This piece ends the tube frame of a car's wiper module. It carries the left wiper spindle and one of the module's two body mounts. Datum: where the upright spindle axis meets the tube's axis.

- Tube: 22 mm outside, 19 mm bore, ending 28 mm from the datum and rising 8° away from it. Its wall can be dented 3 mm inward after fitting.
- Spindle: 12 mm, in two bushes 16 mm outside and 12 mm long. Its washers bear 32 mm below and 31 mm above the datum. A 12 × 2.5 mm O-ring sits over the upper bush.
- Mount: a rubber grommet with 25 mm lips, 4 mm thick, and a 16 mm waist, 3 mm long from 12 mm up. Its centre is 28.5 mm from the spindle, 18° off the line opposite the tube.
- A body pocket, on the side away from the grommet's offset, takes an 11 × 9 mm peg. The peg's centre is 18 mm beyond the spindle and 17.5 mm up, and it reaches 19 mm out.
- Load: 1,420 N, level, 23 mm below the datum.
- Salt water, −30 to +80 °C. 100,000 a year.

One piece has to join a tube, a bearing column, a rubber mount and a peg, in salt water. Injection-moulded PA6-GF30 does this without machining or paint.

The column is 23 mm across, which leaves 3.5 mm round the bushes. The load acts 3 mm from the middle of the lower bush, which takes nearly all of it: 1,420 / (16 × 12) = 7.4 MPa on the plastic.

The stub is 36 mm long and 19.06 mm across, 0.06 mm tight in the tube. Pockets of 12 × 9.5 mm on its front and back receive the tube's dents, and a 3 mm web stays between them. Three ribs fan out from the collar to the column, joined by a middle web.

The mould parts on the plane through spindle and tube. Only at the eye's far end does the parting step 8.8 mm aside, to the eye's centre, as that end would otherwise catch by 2.5 mm. Ribs, pockets and peg have 1° of draft to either side of the plane, while bore and eye are cored along the spindle. The eye has a 2.5 mm wall and a 3 mm web for the grommet's groove. The peg is hollow, to keep its wall near that of the ribs.

The part in CadQuery (millimetres):

```python
"""Left pivot housing."""

from math import acos, cos, dist, pi, radians, sin
import cadquery as cq

TUBE_D = 22
TUBE_WALL = 1.5
BEND_DROP = 8  # degrees by which the tube rises away from the spindle
DENTS = (12, 27)
CRIMP = 0.06  # by which the bore grips the stub, and each dent the walls of its pocket
COLUMN_D, COLUMN_TOP, COLUMN_FOOT = 23, 31, -32
COLLAR_X, STUB_LENGTH, RIB, RIB_WIDTH = 28, 36, 3, 21
RIBS = ((6, 16), (-2, -12), (-7, -28))  # height at the collar and at the column
POCKET_LENGTH, POCKET_HEIGHT = 12, 9.5
EYE_REACH = 28.5
EYE_ANGLE, EYE_D, EYE_WALL, EYE_TOP, EYE_HEIGHT = 18, 33, 2.5, 25, 13
EYE_WEB, EYE_HOLE = 3, 16
PEG_X, PEG_ROOT, PEG_END, PEG_WIDTH, PEG_HEIGHT = -18, 6, 19, 11, 9
PEG_BORE = 9.5  # its depth
PIVOT_BUSH = (12, 16, 12, 0.08)  # bore, outside, length, interference; captive between shoulder and washer
SEAL_ROOM = 3.2
EYE_AT = (-EYE_REACH * cos(radians(EYE_ANGLE)), EYE_REACH * sin(radians(EYE_ANGLE)))
EYE_FOOT = EYE_TOP - EYE_HEIGHT


def oblong(width, height, radius):
    return cq.Sketch().rect(width, height).vertices().fillet(radius)


def on_slope(along, height):
    """The x and z of a point given along and across the tube."""
    slope = radians(BEND_DROP)
    return along * cos(slope) - height * sin(slope), along * sin(slope) + height * cos(slope)


def eye_outline():
    """The flank that wraps column and mounting eye."""
    small, large = COLUMN_D / 2 - 0.3, EYE_D / 2
    lean = acos((small - large) / EYE_REACH)
    x, y = cos(lean), sin(lean)
    return (
        cq.Workplane("XY", origin=(0, 0, EYE_FOOT))
        .moveTo(small * x, small * y)
        .threePointArc((-small, 0), (small * x, -small * y))
        .lineTo(EYE_REACH + large * x, -large * y)
        .threePointArc((EYE_REACH + large, 0), (EYE_REACH + large * x, large * y))
        .close()
    )


def corner_outline(inset=2, blunt=0.7):
    """The pocket between column, eye and flank, with its sharp tips rounded off."""
    small, large = COLUMN_D / 2 - 0.3 - inset, EYE_D / 2 - inset
    lean = acos((small - large) / EYE_REACH)
    # the tips' centres lie on these circles about column and eye
    near, far = COLUMN_D / 2 + blunt, (EYE_D - 1) / 2 + blunt

    def by_column(angle):
        return near * cos(angle), near * sin(angle)

    def by_eye(angle):
        return EYE_REACH - far * cos(angle), far * sin(angle)

    a0 = acos((near**2 + EYE_REACH**2 - far**2) / (2 * near * EYE_REACH))
    a1 = lean - acos((small - blunt) / near)
    b0 = acos((far**2 + EYE_REACH**2 - near**2) / (2 * far * EYE_REACH))
    b1 = pi - lean - acos((large - blunt) / far)
    return (
        cq.Workplane("XY", origin=(0, 0, EYE_FOOT))
        .moveTo(*by_column(a0))
        .threePointArc(by_eye((b0 + b1) / 2), by_eye(b1))
        .lineTo(*by_column(a1))
        .threePointArc(by_column((a0 + a1) / 2), by_column(a0))
        .close()
        .offset2D(blunt)
    )


inner, seat, length = COLLAR_X - RIB, *PIVOT_BUSH[1:3]
rise = inner * sin(radians(BEND_DROP))
along_tube = cq.Plane((0, 0, 0), (cos(radians(BEND_DROP)), 0, sin(radians(BEND_DROP))), (0, -1, 0))

housing = (
    cq.Workplane("XY", origin=(0, 0, COLUMN_FOOT))
    .circle(COLUMN_D / 2)
    .extrude(COLUMN_TOP - COLUMN_FOOT)
    .faces(">Z")
    .edges()
    .fillet(1.5)
)

# stub for the tube, with a pocket for each dent
stub, tip = (TUBE_D + CRIMP) / 2 - TUBE_WALL, COLLAR_X + STUB_LENGTH
housing = housing.union(
    cq.Workplane(along_tube)
    .polyline([
        (inner - 0.5, 0), (inner, TUBE_D / 2), (COLLAR_X, TUBE_D / 2), (COLLAR_X, stub),
        (tip - 1.5, stub), (tip - 0.3, stub - 1.5), (tip, 0),
    ])
    .close()
    .revolve(360, (0, 0), (1, 0))
)
for along, width in ((DENTS[0], POCKET_LENGTH), (DENTS[1], POCKET_LENGTH), (3.5 / 2, 3.5)):
    pocket = (
        cq.Workplane(along_tube)
        .workplane(offset=-stub)
        .pushPoints([(COLLAR_X + along, 0)])
        .placeSketch(oblong(width, POCKET_HEIGHT, 1))
        .extrude(stub - RIB / 2, taper=1)
    )
    housing = housing.cut(pocket).cut(pocket.mirror("XZ"))

# ribs that fan out from the collar to the column
for near, far in RIBS:
    half = RIB / 2 * dist((0, far), (inner, near + rise)) / inner
    ends = [on_slope(inner + 1, near + edge) for edge in (-half, half)]
    rib = (
        cq.Workplane("XZ")
        .polyline([(2, far - half), *ends, (2, far + half)])
        .close()
        .extrude(RIB_WIDTH / 2, taper=1)
    )
    housing = housing.union(rib).union(rib.mirror("XZ"))
ends = [on_slope(inner + 1, height) for height in (RIBS[-1][0], stub)]
housing = housing.union(
    cq.Workplane("XZ")
    .polyline([(8, RIBS[-1][1] + 5), *ends, (8, EYE_TOP - 1)])
    .close()
    .extrude(RIB / 2, both=True)
)

# mounting eye; its corners are cored out from below, the grommet's room from above
housing = housing.union(
    eye_outline().extrude(EYE_HEIGHT).rotate((0, 0, 0), (0, 0, 1), 180 - EYE_ANGLE)
)

# hollow locating peg
peg_z = EYE_FOOT + EYE_HEIGHT / 2 - 1
housing = housing.union(
    cq.Workplane("XZ", origin=(PEG_X, -PEG_ROOT, peg_z))
    .placeSketch(oblong(PEG_WIDTH, PEG_HEIGHT, 3.5))
    .extrude(PEG_END - PEG_ROOT, taper=1)
    .faces("<Y")
    .edges()
    .fillet(1.5)
)
housing = housing.cut(
    cq.Workplane("XZ", origin=(PEG_X, -PEG_END, peg_z))
    .placeSketch(oblong(PEG_WIDTH - 2 * 2.4, PEG_HEIGHT - 2 * 2.4, 3.5 - 2.4))
    .extrude(-PEG_BORE, taper=1)
)

corner = corner_outline().extrude(EYE_HEIGHT - RIB, taper=1)
for pocket in (corner, corner.mirror("XZ")):
    housing = housing.cut(pocket.rotate((0, 0, 0), (0, 0, 1), 180 - EYE_ANGLE))
housing = housing.cut(
    cq.Workplane("XY", origin=(*EYE_AT, EYE_TOP))
    .circle(EYE_D / 2 - EYE_WALL)
    .extrude(-(EYE_HEIGHT - EYE_WEB), taper=1.5)
    .faces("<Z")
    .edges()
    .fillet(1)
)
housing = housing.cut(
    cq.Workplane("XY", origin=(*EYE_AT, EYE_FOOT)).circle(EYE_HOLE / 2).extrude(EYE_HEIGHT)
)

# bore, with a seat for a bush at each end and a lead-in for the seal
low, high = COLUMN_FOOT + length, COLUMN_TOP - SEAL_ROOM - length
housing = housing.cut(
    cq.Workplane("XZ")
    .polyline([
        (0, COLUMN_FOOT), (seat / 2, COLUMN_FOOT), (seat / 2, low), (seat / 2 - 0.5, low), (seat / 2 - 0.8, 0),
        (seat / 2 - 0.5, high), (seat / 2, high), (seat / 2, COLUMN_TOP - 1), (seat / 2 + 0.5, COLUMN_TOP), (0, COLUMN_TOP),
    ])
    .close()
    .revolve(360, (0, 0), (0, 1))
)

result = housing
```
